A stepper motor hangs behind a vertical screw module and drives the screw through a toothed belt; this part holds the motor and lets the belt be fitted and tensioned. Take the module's back and the level of the motor's face as datums. The motor is 42.3 mm square, with a 22 mm pilot and M3 threads 4.5 mm deep on a 31 mm square. Its axis lies 25 mm behind the back, and must move 3.5 mm inward and 1.5 mm outward. Two M4 screws come through the back at ±27 mm, 11.5 mm below the face, into a bearing block on the other side. The belt runs 15.5 mm above the face and pulls toward the module with up to 71 N plus its tension. A cover leaves 40.5 mm to either side and 48 mm behind, with leads on one side at 37 mm. Yearly need: 40.

The motor has to slide, yet stay square to the belt. I hang it under a 4 mm plate, 68 x 46 mm, with slots for the pilot and the four screws. Each slot allows 5 mm of movement. Slid fully in, the motor still clears the module's back by 0.35 mm.

Two legs, 11 mm wide, 9 mm thick and 18 mm high, reach down beside the motor to the M4 screws. They leave 1.8 mm to each side of it. The plate's front edge bears on the module above those screws. The belt's pull levers about that edge, and the two screws hold the legs against it with 53 N (71 x 11.5 / 15.5), plus their share of the belt's tension.

Plate and legs are milled from one piece of 6061, from both sides, which keeps the slotted face square to the legs. The legs' holes are drilled in a jig. With 4 mm of plate, M3 x 8 screws enter the motor by 4 mm and don't bottom.

The model, in build123d:

```python
"""Motor plate."""

from collections import namedtuple
from functools import cache
from build123d import *

PY = (0, 1, 0)
PZ = (0, 0, 1)
CLEARANCE = {3: 3.4, 4: 4.5, 5: 5.5, 6: 6.6, 8: 9.0}  # ISO 273, medium
COUNTERBORE = {3: 6.2, 4: 8.0, 5: 9.5, 6: 11.0}
POINT = 0.3  # length of a drill's point, in diameters


def pair(u, v):
    return [(-u, v), (u, v)]


def grid(u, v, du=0, dv=0):
    return [(du + a * u, dv + b * v) for b in (-1, 1) for a in (-1, 1)]


def on_y(y, xz):
    return [(x, y, z) for x, z in xz]


Motor = namedtuple("Motor", "size length pilot holes shaft shaft_length")
MOTOR_42 = Motor(42.3, 60, 22, 31, 5, 20)  # NEMA 17, with its brake
Z_MOTOR_Y = 25
HEAD_BLOCK_Z = 237
HEAD_BLOCK_T = 17
HEAD_BLOCK_SCREWS = pair(27, HEAD_BLOCK_Z + HEAD_BLOCK_T / 2)
Z_MOTOR_FACE, MOTOR_PLATE_T, MOTOR_PLATE_W, MOTOR_PLATE_D = 257, 4, 68, 46
MOTOR_LEG_W, MOTOR_LEG_T, MOTOR_LEG_H = 11, 9, 18
Z_MOTOR_SCREWS = grid(MOTOR_42.holes / 2, MOTOR_42.holes / 2, 0, Z_MOTOR_Y)
BELT_SLACK, BELT_TAKE_UP = 3.5, 1.5  # the motor slides in to let the belt over the flanges, and out to tension it
Bore = namedtuple("Bore", "kind at into d depth through pitch")
HOLE_TABLE = []  # every hole of the pieces built so far, as a drawing lists them


def seat(point, into):
    """The place of a hole or screw that starts at point and runs along into."""
    return Location(Plane(origin=point, z_dir=-Vector(into)))


def outline(plane, points, windows=()):
    """A sketch through points (u, v), or (u, v, corner radius)."""
    with BuildSketch(plane) as sketch:
        for loop, mode in [(points, Mode.ADD), *((window, Mode.SUBTRACT) for window in windows)]:
            flat = [p[:2] for p in loop]
            area = sum(a[0] * b[1] - a[1] * b[0] for a, b in zip(flat, flat[1:] + flat[:1]))
            Polygon(*(flat if area > 0 else flat[::-1]), align=None, mode=mode)
            for u, v, radius in (p for p in loop if len(p) == 3):
                fillet(sketch.vertices().sort_by_distance((u, v, 0))[0], radius)
    return sketch.sketch


def rectangle(u0, u1, v0, v1, radius=0):
    return [(u, v, radius) if radius else (u, v) for u, v in ((u0, v0), (u1, v0), (u1, v1), (u0, v1))]


def extrude_z(xy, z0, z1, mode=Mode.ADD, windows=()):
    extrude(outline(Plane.XY.offset(z0), xy, windows), amount=z1 - z0, dir=PZ, mode=mode)


def revolve_z(profile, mode=Mode.ADD):
    """Revolves a half section of (diameter, z) about Z."""
    revolve(outline(Plane.XZ, [(d / 2, z) for d, z in profile]), Axis.Z, mode=mode)


def sink(kind, points, into, d, depth, steps, through=False, pitch=0):
    """Cuts a hole of (diameter, depth) steps at each point, and lists it."""
    with BuildPart() as cutter:
        revolve_z([(0, 0), *((diameter, -down) for diameter, down in steps), *([(0, -steps[-1][1])] if steps[-1][0] else [])])
    with Locations(*[seat(point, into) for point in points]):
        add(cutter.part, mode=Mode.SUBTRACT)
    HOLE_TABLE.extend(Bore(kind, tuple(point), tuple(into), d, depth, through, pitch) for point in points)


def drilled(points, into, d, depth, through=True):
    sink("drill", points, into, d, depth, [(d, 0), (d, depth), *([] if through else [(0, depth + POINT * d)])], through)


def recessed(points, into, d, depth, through=False):
    """A flat-bottomed recess or a large clearance hole."""
    sink("recess", points, into, d, depth, [(d, 0), (d, depth)], through)


def cleared(points, into, size, depth, sunk=0):
    """A clearance hole for a screw, counterbored by sunk."""
    if sunk:
        recessed(points, into, COUNTERBORE[size], sunk)
    drilled([tuple(Vector(point) + Vector(into) * sunk) for point in points], into, CLEARANCE[size], depth - sunk)


def about(middle, points):
    return [(middle[0] + u, middle[1] + v) for u, v in points]


@cache
def make_motor_plate():
    """z from the motor's face; the motor's pilot and screws slide in slots."""
    half = MOTOR_PLATE_W / 2
    with BuildPart() as plate:
        extrude_z(rectangle(-half, half, 0, MOTOR_PLATE_D), 0, MOTOR_PLATE_T)
        for x in (-half, half - MOTOR_LEG_W):
            extrude_z(rectangle(x, x + MOTOR_LEG_W, 0, MOTOR_LEG_T), -MOTOR_LEG_H, 0)
        with BuildSketch():
            for places, width in (([(0, Z_MOTOR_Y)], MOTOR_42.pilot + 0.2), (Z_MOTOR_SCREWS, CLEARANCE[3])):
                with Locations(about((0, (BELT_TAKE_UP - BELT_SLACK) / 2), places)):
                    SlotCenterToCenter(BELT_SLACK + BELT_TAKE_UP, width, rotation=90)
        extrude(amount=MOTOR_PLATE_T, mode=Mode.SUBTRACT)
        cleared(on_y(0, [(x, z - Z_MOTOR_FACE) for x, z in HEAD_BLOCK_SCREWS]), PY, 4, MOTOR_LEG_T)
    return plate.part


result = make_motor_plate()
```
